Please design the long side rail of a raised dog bed. It holds one edge of the cloth deck and spans between two corner fittings.

Datum: mid-length, on the rail's centreline in plan, at the corners' split plane. The corner screws stand 519 mm either way, and the rail's ends stop 16 mm short of them. The corners' seats take a rail 25 mm wide, from 12 mm below the split to 13 mm above. Pegs of 8.8 mm enter from above and below, 484 mm from mid-length and 5 mm outward. They need at least 0.5 mm of room all round, since the rail's ends turn as it bows.

The cloth's edge is a 6.6 mm round bead. Its 1.7 mm double layer leaves inward, centred 0.85 mm above the split.

The cloth pulls inward with 1,130 N and down with 392 N, both spread over the middle 800 mm. The bed is hosed and stands outdoors. 40,000 a year.

The inward pull governs: 565 N x (503 - 200) mm = 171 N m. That calls for a closed section, and the bead for a channel along its whole length. An aluminium extrusion gives both in one piece.

I use 6061-T6, 25 mm square with 2.2 mm walls. Its section modulus is about 1,340 mm³, so sideways bending gives 128 MPa and the downward load some 42 more, against a yield of about 240. Walls of 1.5 mm would bring the sum to over 220.

The channel is 8 mm round with a 3 mm slot, which the bead cannot pass. The lips are rounded 0.6 mm so that they do not cut the yarn.

The rail is sawn to 1006 mm. Its 10 mm peg holes leave 0.6 mm round each peg and are countersunk to 10.8 mm. They lie outward of the channel and do not break into it. Anodising follows drilling, so the holes are protected too.

The model, in FreeCAD:

```python
"""Long rail."""

import math

import FreeCAD as App
import Part
from FreeCAD import Vector

LENGTH = 1070
CORNER_W = 32
CAP_H = 16
WALL = 3
STOP = 16
TIE_AT, TIE_OUT = 35, 5  # along the arm, and outward of the rail's middle, clear of its channel
PEG_HOLE_D, PEG_MOUTH = 10, 10.8  # wide enough for a rail's end to turn in its seat without levering the pegs
RAIL, RAIL_R, SLOT_W, LIP_R = 25, 2, 3, 0.6
RAIL_WALL, WEB_R = 2.2, 0.8
CHANNEL_D, CHANNEL_IN = 8, 5.8  # its centre lies this far behind the inner face
CLOTH = 0.8
PLY_GAP = 0.1
SPAN_X = LENGTH - CORNER_W
RAIL_TOP = CAP_H - WALL
SEAT_DEPTH = RAIL - RAIL_TOP
HEM_T = 2 * CLOTH + PLY_GAP
SLOT_Z = HEM_T / 2


def edges_along_x(shape):
    return [e for e in shape.Edges if abs(e.tangentAt(e.FirstParameter).x) > 0.99]


def arc_prism(length, points, arc_y):
    """Extrude a (y, z) outline whose last side is an arc through (arc_y, SLOT_Z)."""
    pts = [Vector(-length / 2, y, z) for y, z in points]
    sides = [Part.LineSegment(a, b).toShape() for a, b in zip(pts, pts[1:])]
    arc = Part.Arc(pts[-1], Vector(-length / 2, arc_y, SLOT_Z), pts[0]).toShape()
    return Part.Face(Part.Wire(sides + [arc])).extrude(Vector(length, 0, 0))


def rail(length):
    """A closed box with a keyhole channel in its inner face (+y); z = 0 is the seam."""
    channel_y = RAIL / 2 - CHANNEL_IN

    inner = RAIL / 2 - RAIL_WALL
    top, bottom = RAIL_TOP - RAIL_WALL, RAIL_WALL - SEAT_DEPTH
    web = CHANNEL_D / 2 + RAIL_WALL
    web_z = math.sqrt(web**2 - (inner - channel_y) ** 2)
    hollow = arc_prism(
        length,
        [
            (inner, SLOT_Z + web_z),
            (inner, top),
            (-inner, top),
            (-inner, bottom),
            (inner, bottom),
            (inner, SLOT_Z - web_z),
        ],
        channel_y - web,
    )
    hollow = hollow.makeFillet(WEB_R, edges_along_x(hollow))

    lip_y = channel_y + math.sqrt((CHANNEL_D / 2) ** 2 - (SLOT_W / 2) ** 2)
    keyhole = arc_prism(
        length,
        [
            (lip_y, SLOT_Z + SLOT_W / 2),
            (RAIL, SLOT_Z + SLOT_W / 2),
            (RAIL, SLOT_Z - SLOT_W / 2),
            (lip_y, SLOT_Z - SLOT_W / 2),
        ],
        channel_y - CHANNEL_D / 2,
    )

    body = Part.makeBox(length, RAIL, RAIL, Vector(-length / 2, -RAIL / 2, -SEAT_DEPTH))
    body = body.makeFillet(RAIL_R, edges_along_x(body)).cut(keyhole)
    lips = [
        e
        for e in edges_along_x(body)
        if abs(abs(e.CenterOfMass.z - SLOT_Z) - SLOT_W / 2) < 0.01
    ]
    return body.makeFillet(LIP_R, lips).cut(hollow)


span = SPAN_X

result = rail(span - 2 * STOP)
for z, inward in ((RAIL_TOP, Vector(0, 0, -1)), (-SEAT_DEPTH, Vector(0, 0, 1))):
    for x in (-span / 2 + TIE_AT, span / 2 - TIE_AT):  # peg holes
        at = Vector(x, -TIE_OUT, z)
        result = result.cut(Part.makeCylinder(PEG_HOLE_D / 2, RAIL / 2, at, inward))
        result = result.cut(
            Part.makeCone(PEG_MOUTH / 2, PEG_MOUTH / 4, PEG_MOUTH / 4, at, inward)
        )

result = result.removeSplitter()
Part.show(result)
```
